This piece finishes the wheel opening in a robot's side, where a steel skirt below and a plastic shell above are both cut to a radius of 121.5 mm about the wheel's axis. The wheel has a radius of 100 mm and moves 8.4 mm up and down. Depths are from the skirt's outer face. The wheel's face is 7.5 mm outside it, and the trim must stay inside that. The shell leans inward as it rises, and at its shoulder falls back to 17.5 mm behind, 118 mm above the axis. Its cut ends 22.5 mm deep, and the trim must end before that. The skirt is 2 mm thick, ends 75 mm below the axis, and has a 3.4 mm hole for a 2.9 mm tapping screw 114 mm to each side, 60 mm below the axis. Racks brush past. Each robot has two, which makes 1,600 a year.

The trim has to cover two cut edges without touching a moving tyre. Its inner wall is at a radius of 109.7 mm, so 1.3 mm remains when the wheel is fully up. Its outer wall is at 121 mm, 0.5 mm inside the cut edges.

It is a channel in ABS, injection moulded, with walls of about 2.5 mm that taper for draft. The face slopes from 5 mm proud at the wheel's rounded edge to 1 mm at the body, so a rack slides over it, and it stays 2.5 mm inside the wheel's face.

The walls go 9 mm deep. Only above 78 mm over the axis does the outer wall go 22 mm deep, because there the shell falls away and would leave a gap.

Two tabs lie behind the skirt with bosses for the tapping screws. The ends stop level with the skirt's lower edge.

The model, in OpenSCAD:

```openscad
// Arch trim. About the wheel's axis; y is up, and z = 0 is the outer face of the skirt.

$fn = 96;
eps = 0.01;

SKIRT_T = 2;
SKIRT_Z0 = 25;
ARCH_IN = 110;
ARCH_OUT = 121;
ARCH_FN = 360;
WHEEL_R = 100;

TRIM_SCREW = [114, 40];  // x, and height over the floor
TRIM_DEPTH = 9;
TRIM_DEEP = 22;
TRIM_DEEP_Y = 78;
TRIM_TAB = [24, 14, 3];

foot = SKIRT_Z0 - WHEEL_R;

function xy(p) = [p[0], p[1]];
function unit(v) = v / norm(v);

// The arc of radius r that rounds the corner p between its neighbours a and b.
function arc(a, p, b, r, steps = 16) =
    let (
        u = unit(a - p),
        v = unit(b - p),
        half = acos(u * v) / 2,
        centre = p + unit(u + v) * r / sin(half),
        start = p + u * r / tan(half) - centre,
        from = atan2(start[1], start[0]),
        turn = (u[0] * v[1] - u[1] * v[0] < 0 ? 1 : -1) * (180 - 2 * half)
    )
    [for (i = [0:steps])
        let (t = from + turn * i / steps)
        centre + r * [cos(t), sin(t)]];

// A polygon of [x, y, corner radius].
module rounded(points) {
    n = len(points);
    polygon([
        for (i = [0:n - 1])
            let (p = points[i])
            each p[2] > 0
                ? arc(xy(points[(i + n - 1) % n]), xy(p), xy(points[(i + 1) % n]), p[2])
                : [xy(p)]
    ]);
}

module arch() {
    difference() {
        rotate_extrude($fn = ARCH_FN)
            rounded([
                [ARCH_IN, 5.5, 1],
                [ARCH_OUT - 0.4, 1, 1],
                [ARCH_OUT, -TRIM_DEEP, 0],
                [ARCH_OUT - 2.2, -TRIM_DEEP, 0],
                [ARCH_OUT - 2.9, -0.8, 0],
                [ARCH_IN + 2.5, 2, 0],
                [ARCH_IN + 2.2, -TRIM_DEPTH, 0],
                [ARCH_IN - 0.3, -TRIM_DEPTH, 0]
            ]);

        // the outer wall runs deep only where it meets the shoulder
        translate([-2 * ARCH_OUT, -TRIM_DEEP_Y, -TRIM_DEPTH - 20])
            cube([4 * ARCH_OUT, 2 * TRIM_DEEP_Y, 20]);

        // flat feet
        translate([-2 * ARCH_OUT, foot - 2 * ARCH_OUT, -50])
            cube([4 * ARCH_OUT, 2 * ARCH_OUT, 100]);
    }
}

// A tab with its screw boss, outside the arch.
module tab(side) {
    x = side * TRIM_SCREW[0];
    y = TRIM_SCREW[1] - WHEEL_R;
    difference() {
        union() {
            translate([x - side * 5, y, -SKIRT_T - TRIM_TAB[2] / 2])
                cube(TRIM_TAB, center = true);
            translate([x, y, -SKIRT_T - 8])
                cylinder(h = 8, r1 = 3.3, r2 = 3.5);
        }
        translate([x, y, -SKIRT_T - 8 - eps])
            cylinder(h = 8 + 2 * eps, r = 1.15);
        cylinder(h = 40, r = ARCH_OUT - 1.5, center = true, $fn = ARCH_FN);
    }
}

union() {
    arch();
    for (side = [-1, 1])  // tabs behind the skirt
        tab(side);
}
```
